The cable bundle of a robot swings in a free loop beside the elbow and must be held where the loop ends.

Datum: midpoint between two M5 threads, 18 mm apart on a level line in a vertical pad.

- Hold the 28 mm bundle with its axis square to the pad, directly below the datum by 34 mm. The middle of the grip is 85 mm out from the pad.
- Use a P-clip 40 mm across and 20 mm wide, hung from above. Its upright M6 screw is 28 mm to one side of the bundle's axis.
- A plug, 40 mm across, sits on the pad with its axis 44 mm below the datum. Keep clear of it.
- The plug's socket is held in a cover that stands 3.8 mm out from the pad. The cover's top edge is 15 mm below the datum. Keep clear of this too.
- The loop jerks with up to 100 N.

Quantity: 600 a year, exposed to coolant.

The clip hangs under a level arm, and the arm needs an upright foot on the pad. That is one bend in 4 mm steel sheet, laser-cut and painted.

The clip is 40 mm across, so the arm's underside is 20 mm above the bundle's axis, or 14 mm below the screws. It passes 10 mm above the plug, and the rounded bend clears the cover's edge by 1.9 mm.

The arm is 96 mm long and 32 mm wide, centred over the bundle, so the cable's weight bends it without twisting it. Only the clip's screw lies off to the side. A tab 22 mm wide at the end reaches out to it, and the rest stays narrow.

At the root the jerk gives 100 × 85 = 8,500 N mm on a section of 32 × 4² / 6 = 85 mm³, so 100 MPa. S355 has ample reserve for a load that repeats with every movement. The foot is 21 mm high and takes the two M5 screws.

CAD program (FreeCAD, mm):

```python
"""Harness hanger. The origin lies on the pad, 14 mm below the brief's datum; x runs out from the pad, and z up."""

import FreeCAD as App
import Part
from FreeCAD import Vector
import math

X, Y, Z = Vector(1, 0, 0), Vector(0, 1, 0), Vector(0, 0, 1)
STOCK = 3  # each hole's tool starts 1 mm more than this outside the face
SHEET = 4
CLEAR = {3: 3.4, 4: 4.5, 5: 5.5, 6: 6.6, 8: 9, 10: 11, 12: 13.5}
SIDE_PAD_X = -91
HANGER_X, HANGER_W = -187, 32
TRUNK_D = 28
TRUNK_CLIP = (TRUNK_D, 40, 20, 6)


def through(at, way, screw, depth):
    """Tools for clearance holes; way points out of the metal."""
    return [Part.makeCylinder(CLEAR[screw] / 2, STOCK + 1 + depth + 1, p + way * (STOCK + 1), -way) for p in at]


def clip_reach(clip):
    """From a P-clip's screw to the middle of its ring."""
    return clip[1] / 2 + 8


HANGER_SCREWS = [Vector(0, s * 9, 14) for s in (-1, 1)]

# A bent bracket: the leg lies on z = 0 and runs along x, the foot stands on x = 0.
BEND_R, BRACKET_FOOT = 4, 21
HANGER_LENGTH = SIDE_PAD_X - HANGER_X
HANGER_CLIP = (HANGER_LENGTH - TRUNK_CLIP[2] / 2 - 1, clip_reach(TRUNK_CLIP))
half, bend = HANGER_W / 2, BEND_R + SHEET

corners = [(bend, -half), (HANGER_LENGTH, -half), (HANGER_LENGTH, HANGER_CLIP[1] + 9), (HANGER_LENGTH - 22, HANGER_CLIP[1] + 9),
           (HANGER_LENGTH - 22, half), (bend, half)]
points = [Vector(x, y, 0) for x, y in corners]
leg = Part.Face(Part.makePolygon(points + points[:1])).extrude(Z * SHEET)
leg = leg.makeFillet(3, [e for e in leg.Edges
                         if e.BoundBox.ZLength > SHEET / 2 and e.CenterOfMass.x > bend + 1])


def at_section(x, z):
    return Vector(x, -half, z)


def bend_arc(r, start, end):
    """A quarter arc about the bend's axis."""
    middle = bend - r * math.sqrt(0.5)
    return Part.Arc(start, at_section(middle, middle), end).toShape()


outer = [at_section(bend, 0), at_section(0, bend)]
inner = [at_section(SHEET, bend), at_section(bend, SHEET)]
section = Part.Wire([
    bend_arc(bend, *outer),
    *Part.makePolygon([outer[1], at_section(0, BRACKET_FOOT), at_section(SHEET, BRACKET_FOOT), inner[0]]).Edges,
    bend_arc(BEND_R, *inner),
    *Part.makePolygon([inner[1], at_section(bend + 1, SHEET), at_section(bend + 1, 0), outer[0]]).Edges,
])
foot = Part.Face(section).extrude(Y * HANGER_W)

bracket = leg.fuse(foot).removeSplitter()
holes = through([Vector(*HANGER_CLIP, 0)], -Z, 6, SHEET) + through(HANGER_SCREWS, -X, 5, SHEET)
for tool in holes:
    bracket = bracket.cut(tool)

result = bracket
Part.show(result)
```
